This is the moving half of a spring hinge; two carry a solar wing that opens by +90° about z. Origin on the hinge axis, z along it, wing stowed, all in mm:

- **Wing edge:** at y −4, from x 30 to 40, with M4 threads at x 35, z ±10.
- **Fork round you:** inner faces at z ±8.5.
- **Bush on the hinge pin:** 8.04 shank, pressed into your part from below; its 17 shoulder ends at z 1.
- **Spring:** coiled below z 1; it pushes a 3 mm dowel at x 17 that you hold.
- **Latch pin:** 5 diameter, from −x at z 3.25. It rides at radius 14 and must drop 3 at 90°.
- **Damper peg:** 3 diameter, at x 25, y 0.5, down to z 2.
- **Stop screw:** meets you 35 from the axis when open.

Open and latched, each hinge takes 15 N m. Vacuum. 20 a year.

Everything on the axis fights for height, so the lug is only 5 mm thick, from z 1 to 6, with the spring in the room below. Beyond x 21 the arm grows to 12 mm, and at the wing it ends in a foot 30 mm high for the two M4 screws.

The lug's rim has the 14 mm radius on which the latch pin rides. A notch 5.3 mm wide faces +y and comes round to the pin at 90°. Its flanks run straight to 11 mm from the axis, so the pin bears on flat sides.

The weakest section is the thin arm at the dowel hole, 5 × 9 mm. There 15 N m gives 15,000 / 60 = 250 MPa. That rules out 6061, which yields at about 275, for want of margin. 7075-T6 yields at 503.

It is milled, rim and notch first, then the undercut. The 8 mm bush seat and the 2.98 mm dowel seat are reamed in a jig. The peg's hole is 3.2 mm wide and 5 deep.

CAD program (build123d, mm):

```python
"""Moving leaf."""

import math
from dataclasses import dataclass, replace
from functools import cache
from build123d import *

SIDES = (1, -1)  # above, below
ON = (Align.CENTER, Align.CENTER, Align.MIN)
CLEARANCE = {3: 3.4, 4: 4.5, 5: 5.5, 6: 6.6}
COUNTERBORE = {3: 6.5, 4: 8, 5: 10, 6: 11}
LEAD_IN = 0.3
PRESS = 0.02  # a hole that grips a dowel pin is reamed so much under size
WIDE_SLIP = 0.2
CORE_T = 9
FACE_T = 0.5
PANEL_T = CORE_T + 2 * FACE_T
WING_X = 404
WING_Y = 226
HINGE_X = 374
HINGE_Y = 230
HINGE_OUT = WING_X - HINGE_X
MOVING_EDGE = WING_Y - HINGE_Y
LEAF_FOOT = 9
LEAF_FOOT_H = 30
LEAF_FOOT_FROM = 29
LEAF_SCREW_Z = 10
LUG_R = 14
LUG_LOW = 1
LUG_TOP = 6
ARM_FROM = 21
LEAF_FILLET = 7
BUSH_D = 8
ABUTMENT_R = 17
ABUTMENT_D = 3
CRANK_R = 25
CRANK_PEG = 3
CRANK_REACH = 4
LATCH_NOTCH = 5.3
LATCH_DROP = 3


def each(frames, places):
    return [f * p for f in frames for p in places]


FLIP = Rot(X=180)
TO_Y = Rot(X=-90)


@dataclass
class Screws:
    """Screws of one size. Each place is where a head bears, the shank along its -z; grip is what it clamps."""

    d: int
    length: int
    grip: float
    places: list
    kind: str = "ISO4762"

    def on(self, frames):
        return replace(self, places=each(frames, self.places))

    def within(self, place):
        """As the piece at that place sees them."""
        return self.on([place.inverse()])


CRANK_END = Pos(CRANK_R, MOVING_EDGE + LEAF_FOOT / 2, LUG_TOP)
MOVING_SCREWS = Screws(4, 18, LEAF_FOOT, [Pos(HINGE_OUT + PANEL_T / 2, MOVING_EDGE + LEAF_FOOT, t * LEAF_SCREW_Z) * TO_Y for t in SIDES])


def bore(places, d, top, bottom):
    if places:
        with Locations(*[p * Pos(0, 0, bottom) for p in places]):
            Cylinder(d / 2, top - bottom, align=ON, mode=Mode.SUBTRACT)


def block(places, length, width, top, bottom, mode=Mode.ADD):
    with Locations(*[p * Pos(0, 0, bottom) for p in places]):
        Box(length, width, top - bottom, align=ON, mode=mode)


def seat(places, d, top, bottom):
    """A reamed or bored hole with a lead-in at its top."""
    bore(places, d, top, bottom)
    with Locations(*[p * Pos(0, 0, top - LEAD_IN) for p in places]):
        Cone(d / 2, d / 2 + LEAD_IN, LEAD_IN, align=ON, mode=Mode.SUBTRACT)


def drill_point(places, d, bottom):
    with Locations(*[p * Pos(0, 0, bottom) * FLIP for p in places]):
        Cone(d / 2, 0, 0.3 * d, align=ON, mode=Mode.SUBTRACT)


def pass_holes(screws, sunk=0):
    bore(screws.places, CLEARANCE[screws.d], 1, -screws.grip - 0.5)
    if sunk:
        bore(screws.places, COUNTERBORE[screws.d], sunk, 0)


def concave_corners(sketch):
    face = sketch.faces()[0]
    around = [Vector(math.cos(k * math.pi / 8 + 0.1), math.sin(k * math.pi / 8 + 0.1)) * 0.2 for k in range(16)]
    return [v for v in sketch.vertices() if sum(face.is_inside(Vector(v) + step) for step in around) > 8]


NOTCH_ENDS = [(0, LUG_R - LATCH_DROP), (0, LUG_R + LATCH_NOTCH)]


@cache
def make_moving_leaf():
    """The latch pin rides on the rim of its lug, and drops into the notch there when the wing meets its stop. The spring lies under the lug."""
    reach = HINGE_OUT + PANEL_T
    with BuildPart() as leaf:
        with BuildSketch() as plan:
            Circle(LUG_R)
            with Locations((0, MOVING_EDGE)):
                Rectangle(reach, LEAF_FOOT, align=(Align.MIN, Align.MIN))
            fillet(concave_corners(plan), LEAF_FILLET)
            SlotCenterPoint((Vector(NOTCH_ENDS[0]) + NOTCH_ENDS[1]) / 2, NOTCH_ENDS[1], LATCH_NOTCH, mode=Mode.SUBTRACT)
        extrude(amount=LUG_TOP, both=True)
        block([Pos((reach + LEAF_FOOT_FROM) / 2, MOVING_EDGE + LEAF_FOOT / 2)], reach - LEAF_FOOT_FROM, LEAF_FOOT, LEAF_FOOT_H / 2, -LEAF_FOOT_H / 2)
        block([Pos()], 2 * ARM_FROM, 2 * ARM_FROM, LUG_LOW, -LUG_TOP, Mode.SUBTRACT)
        seat([FLIP], BUSH_D, -LUG_LOW, -LUG_TOP)
        seat([Pos(ABUTMENT_R, 0) * FLIP], ABUTMENT_D - PRESS, -LUG_LOW, -LUG_TOP)
        bore([CRANK_END], CRANK_PEG + WIDE_SLIP, 0, -CRANK_REACH - 1)
        drill_point([CRANK_END], CRANK_PEG + WIDE_SLIP, -CRANK_REACH - 1)
        pass_holes(MOVING_SCREWS)
    return leaf.part


result = make_moving_leaf()
```
